- Keeps a front corner of a small robot's base frame square when the tyres scrub sideways in a turn.
- Datum: the ground, and the screw position in the end tie. The screw in the side tie lies 81.5 mm outward and 76.5 mm rearward of it.
- The side tie's underside is 27 mm above the ground. The end tie's is 32 mm, with a 5 mm spacer available to level it.
- Both ties take M3 screws from below.
- Load: 21 N at the tyre, forward or sideways, gives up to about 40 N along the brace, pull or push.
- Keep everything at least 15 mm above the ground.
- Two a year, one for each front corner; dusty floor.

The load runs straight between two screws, so flat bar is enough: 12 × 2 mm 6063, sawn to 124 mm and drilled at both ends. The screws are √(81.5² + 76.5²) = 111.8 mm apart, with 6 mm of metal beyond each.

The thickness has to stand the push, and the bending that comes from the spacer. As a pinned strut the bar buckles at π² × 69 000 × 8 / 111.8² = 436 N, about ten times the load. At a 3.4 mm hole, 17 mm² remains, and 40 N gives 2.3 N/mm² of direct stress. The spacer puts the bar's middle 6.75 mm below that of the end tie's 1.5 mm flange. If the bar alone takes that moment, 40 × 6.75 = 270 N mm, it adds 270 / (8.6 × 2² / 6) = 47 N/mm² at the hole. The sum of 49 N/mm² is under a third of the 170 N/mm² at which 6063-T6 yields, so 2 mm is enough.

The brace lies flat under the side tie, and the spacer fills the step to the end tie, so the bar needs no bend. Its underside is 25 mm above the ground, and the screw heads reach down to about 22.6 mm. Both ends are alike, so the piece fits left and right.

The part in CadQuery (millimetres):

```python
"""Corner brace. The origin is the middle of the bar; z runs along it from the end tie to the side tie, and y points up."""

import math
import cadquery as cq

END_LAP = 6  # metal beyond the last hole of a strut or strap
CLEARANCE = {3: 3.4}
END_Y = 300
GAUGE = 8.5  # hole line from the heel of an angle
TIE_X = 358
BRACE, BRACE_X, BRACE_Y = (12, 2), 268, 215

span = math.dist((BRACE_X, GAUGE - END_Y), (TIE_X - GAUGE, -BRACE_Y))

brace = (
    cq.Workplane("XY")
    .box(*BRACE, span + 2 * END_LAP)
    .faces("<Y")
    .workplane(origin=(0, 0, 0))
    .pushPoints([(0, -span / 2), (0, span / 2)])
    .hole(CLEARANCE[3])
)

result = brace
```
